This part passes a small air piston's push to two jaw levers, over a million times a year. Datum: centre of the floor of the jaw slot, z up, at rest.
- Slot: 8.2 mm wide in y. The part rests on its floor and rises 2.28 mm.
- Guide: a bush with a 4 mm bore, from z −0.5 to −4.5.
- Piston: seats on this part's lower end at z −12, centred by it, and is held by an M2.5 screw from below. In it, round the rod, lies a ring magnet, 7 x 4.2 x 3 mm, and on that a rubber bumper 1.5 mm thick, which ends the stroke against the body at z −4.5.
- Levers: each is driven by a roller on a 2.5 mm pin, 6 mm long, at z 3.25. The roller at x +7 fills y 0.1 to 3.9; the one at x −7 fills y −0.1 to −3.9.
- Room: x ±9.4. Between x ±4 nothing may stand above z 2.7 at rest, because the levers' pivot eyes lie there. From x ±4.3 outward the levers' forks fill the rollers' halves of the slot, from 0.05 mm off its middle and, at rest, down to z 0.2.
- Push: 108 N at most.

120 a year.

Rod and yoke are one piece, so no joint between them can work loose. I mill it from C45, grind the rod and blacken it.

The rod is 3.97 mm, with 0.03 mm of play in the bush, and has an M2.5 thread 6 mm deep in its end. The ring of steel round that thread is 7.5 mm², so 108 N gives 14 MPa.

Each roller fills one half of the slot, so the ear that carries it takes the other half. Seen from above the yoke is a Z, 7.9 mm wide. The middle is a bridge 2.5 mm thick, low enough to pass under the pivot eyes at full stroke. An ear's root is 3.9 x 2.5 mm and bends with 54 N at 3.5 mm, about 47 MPa. The roller's 4 mm offset also twists it, with about 38 MPa of shear; C45 bears both.

The pin holes are blind, reamed to 2.48 mm for 2.6 mm of depth. The pins press in as far as the step and cannot work through to the slot's wall. The 2.4 mm hole under the step ends 3.1 mm deep in a 3.9 mm ear. I drill it 3 mm deep at the tip, then cut its floor flat with a 2.4 mm end mill, which leaves 0.8 mm of steel: with the hole drilled to its full depth, a 118° drill point would stop only 0.08 mm from the outer face and could burst it.

The model, in build123d:

```python
"""Yoke. Yoke and piston rod in one.

The model's z = 0 is the floor of the jaw slot. PIVOT_Z, ROOF_Z, SADDLE_Z and CUP_Z are heights from the gripper body's tail, 18.5 below it.
"""

import math
from build123d import *

UP = (Align.CENTER, Align.CENTER, Align.MIN)
SIDES = (1, -1)
LEAD = 0.3  # lead-in chamfers
RUN = 0.05  # play of what slides or turns
PRESS = 0.02
REAM_STOCK, REAM_SHORT = 0.1, 0.5  # a blind hole is drilled this much smaller, and the reamer stops this short of its floor
PIVOT_Z = 26
ROOF_Z = 14
SADDLE_Z = 18.5
SWING = 20
ROLLER_X = 7
ROLLER_DROP = 4.25
DRIVE_PIN_D = 2.5
DRIVE_PIN_IN = 2.6
STROKE = ROLLER_DROP + (ROLLER_X * math.sin(math.radians(SWING)) - ROLLER_DROP) / math.cos(math.radians(SWING))
YOKE_W = 7.9
BRIDGE_L = 7
BRIDGE_T = 2.5
EAR = 4.2
YOKE_PIN_Z = PIVOT_Z - ROLLER_DROP - SADDLE_Z
ROD_D, ROD_ROOT, ROD_THREAD, ROD_TAP_DEPTH, ROD_PILOT = 3.97, 0.3, 2.5, 6, 0.7
THICK_CORD = 1.5
MAGNET = (7, 4.2, 3)  # its bore is sold to plus or minus 0.1, and stays clear of the rod
CUP_Z = ROOF_Z - STROKE - THICK_CORD - MAGNET[2]  # the bumper lies on the magnet, and ends the stroke
ROD_L = SADDLE_Z - CUP_Z + ROD_PILOT
ROOT_R = 1.05


def outline(*corners):
    """A polygon whose corners (x, y, radius) are rounded where they name a radius."""
    with BuildSketch() as sketch:
        Polygon(*[c[:2] for c in corners], align=None)
        for x, y, *radius in corners:
            if radius:
                fillet(sketch.vertices().sort_by_distance((x, y, 0))[0], radius[0])
    return sketch.sketch


def turned(*corners):
    """A half section (radius, z), to be revolved about z."""
    return Plane.XZ * outline(*corners)


def blind_seat(d, depth):
    """Drilled radius, reamed radius, reamed depth and drilled depth for a dowel that is pressed in as far as the step."""
    return (d - REAM_STOCK) / 2, (d - PRESS) / 2, depth, depth + REAM_SHORT


half = [(ROLLER_X + EAR / 2, -YOKE_W / 2), (ROLLER_X + EAR / 2, -RUN), (BRIDGE_L / 2, -RUN, ROOT_R), (BRIDGE_L / 2, YOKE_W / 2)]
r = ROD_D / 2
with BuildPart() as yoke:
    extrude(outline(*half, *[(-x, -y, *r) for x, y, *r in half]), YOKE_PIN_Z + EAR / 2)
    with Locations((0, 0, BRIDGE_T)):
        Box(2 * ROLLER_X - EAR, YOKE_W, EAR, align=UP, mode=Mode.SUBTRACT)
    revolve(turned((0, -ROD_L), (r - LEAD, -ROD_L), (r, LEAD - ROD_L), (r, 0), (0, 0)))
    fillet(yoke.edges().filter_by(GeomType.CIRCLE).filter_by(lambda e: abs(e.radius - r) < 0.01).sort_by(Axis.Z)[-1], ROD_ROOT)
    with Locations((0, 0, -ROD_L)):
        Cylinder(ROD_THREAD / 2, ROD_TAP_DEPTH, align=UP, mode=Mode.SUBTRACT)
    with Locations(*[Plane((s * ROLLER_X, -s * RUN, YOKE_PIN_Z), z_dir=(0, s, 0)) for s in SIDES]):
        CounterBoreHole(*blind_seat(DRIVE_PIN_D, DRIVE_PIN_IN))  # an end mill cuts the floors flat, 0.8 from the outer faces

result = yoke.part
```
